The swinging guard of a circular saw turns 150 degrees on a fixed aluminium journal at every cut, and must snap shut by spring. This part is the bearing between them.

Taken from the flat face at the journal's root, outward:
- Journal: 35 mm in diameter.
- Guard hub: bore 36.9 mm, from 1.0 to 12.9; 40.8 mm outside at its inner end.
- A retaining ring on the journal starts at 13.05.

It has to stay with the hub and keep the hub off the root face. The closing spring gives only 200 N mm when shut, and the side load is about 7 N, so friction must take little of that. Fine sawdust is always present and nobody will oil it. 100,000 a year.

Oil would bind the dust, so the bearing runs dry. Acetal slides on aluminium with a friction of about 0.2: 0.2 × 7 × 17.5 = 25 N mm, an eighth of what the spring has.

The room between journal and hub allows a sleeve about 0.8 mm thick, which is moulded. The bore grows from 35.15 to 35.39 mm, which is both draft for the core and running clearance.

Outside, it grows from 36.77 to 36.99 mm. The thin end slips into the 36.9 mm hub by hand, and the last part presses tight.

A flange 0.8 mm thick and 40.8 mm across covers the hub's end. It keeps metal off metal at the root face with 0.2 mm of play. It also traps the bush between hub and face, so it can't creep out even if the press fit relaxes.

The part in OpenSCAD (millimetres):

```openscad
/* Guard bush. The guard turns on it, dry; its flange is shut in between the hub and the journal's root face.
   z runs along the journal toward its root: the root face is at z = 22, and outward from it is -z. */

$fn = 96;

HUB_D = 35;
HUB_FACE = 9.1;
HUB_END = 21;
BUSH_D = 36.9;
BUSH_END = 21.8;

module bush() {
    rotate_extrude()
        polygon([
            [(HUB_D + 0.15) / 2, HUB_FACE],
            [(BUSH_D - 0.13) / 2, HUB_FACE],
            [(BUSH_D + 0.09) / 2, HUB_END],
            [40.8 / 2, HUB_END],
            [40.8 / 2, BUSH_END],
            [(HUB_D + 0.39) / 2, BUSH_END],
        ]);
}

bush();
```
